We need the pin on which a pry bar's head turns in its forked handle. Heights are from mid-thickness. The upper cheek spans 8.65 to 14 mm and has an 11 mm bore, with a 14.5 mm spot face cut down to 13.2 mm. The lower cheek spans -8.65 to -14 mm and has a 9 mm bore. Between them turns a hub 17 mm thick, also bored 11 mm, which must stay free to swing by hand after assembly. The hub pushes sideways with up to 21 kN, shared between the cheeks. The pin goes in from above, must never work loose, and sees oil, grit and water. Yearly need: 20,000.

The stepped bores suit a solid shoulder rivet, cold headed from 23MnB4 wire. The journal is 10.9 mm in diameter and ends in a shoulder at -8.65 mm, which stands on the lower cheek. Riveting therefore squeezes only that cheek and can't pinch the hub. For the shoulder to seat every time, the 14 mm domed head must not touch first, so its underside lies at 13.5 mm, 0.3 mm above the spot face.

The tail is 8.9 mm and is closed to a 12.5 mm head, 2 mm high. Half of 21 kN on its 62 mm² is 170 MPa of shear. Only the journal is induction hardened, where the hub rubs, and then ground; the tail stays soft enough to form. Zinc plating follows the tail as it is riveted. The corners under the dome and at the shoulder have 0.3 mm radii. As drawn, the one at the shoulder keeps it from seating: the tail has only 0.05 mm of room all round, so the radius lands on the sharp edge of the 9 mm bore and holds the shoulder 0.13 mm off the lower cheek. Before the pin is made, the handle's designer must therefore give that edge a 0.4 mm chamfer at 45°, cut from above through the upper cheek's bore. It clears the radius and leaves the shoulder a flat ring 0.55 mm wide to stand on.

The part in CadQuery (millimetres):

```python
"""Pivot pin."""

import math

import cadquery as cq

HUB_T = 17
PIVOT_D = 11
FORK_T = 28
GAP = HUB_T + 0.3
DOME_D, DOME_H, DOME_RIM, CORNER_R = 14, 3.5, 1, 0.3  # CORNER_R needs the 0.4 mm chamfer on the lower cheek's bore
DOME_Z = FORK_T / 2 - 0.5
JOURNAL_D, TAIL_HOLE = PIVOT_D - 0.1, 9
TAIL_D, RIVET_D, RIVET_H = TAIL_HOLE - 0.1, 12.5, 2  # the tail and its riveted end


def arc_middle(r, h):
    """Radius and depth below the apex, halfway along a dome's arc."""
    half = math.atan2(h, r)
    sphere_r = r / math.sin(2 * half)
    return sphere_r * math.sin(half), sphere_r * (1 - math.cos(half))


top, shoulder, bottom = DOME_Z, -GAP / 2, -FORK_T / 2
dome_x, dome_drop = arc_middle(DOME_D / 2, DOME_H - DOME_RIM)
rivet_x, rivet_drop = arc_middle(RIVET_D / 2, RIVET_H - DOME_RIM)

result = (
    cq.Workplane("XZ")
    .moveTo(0, top + DOME_H)
    .threePointArc((dome_x, top + DOME_H - dome_drop), (DOME_D / 2, top + DOME_RIM))
    .lineTo(DOME_D / 2, top)
    .lineTo(JOURNAL_D / 2 + CORNER_R, top)
    .tangentArcPoint((JOURNAL_D / 2, top - CORNER_R), relative=False)
    .lineTo(JOURNAL_D / 2, shoulder)
    .lineTo(TAIL_D / 2 + CORNER_R, shoulder)
    .tangentArcPoint((TAIL_D / 2, shoulder - CORNER_R), relative=False)
    .lineTo(TAIL_D / 2, bottom)
    .lineTo(RIVET_D / 2, bottom)
    .lineTo(RIVET_D / 2, bottom - DOME_RIM)
    .threePointArc((rivet_x, bottom - RIVET_H + rivet_drop), (0, bottom - RIVET_H))
    .close()
    .revolve(360, (0, 0, 0), (0, 1, 0))
)
```
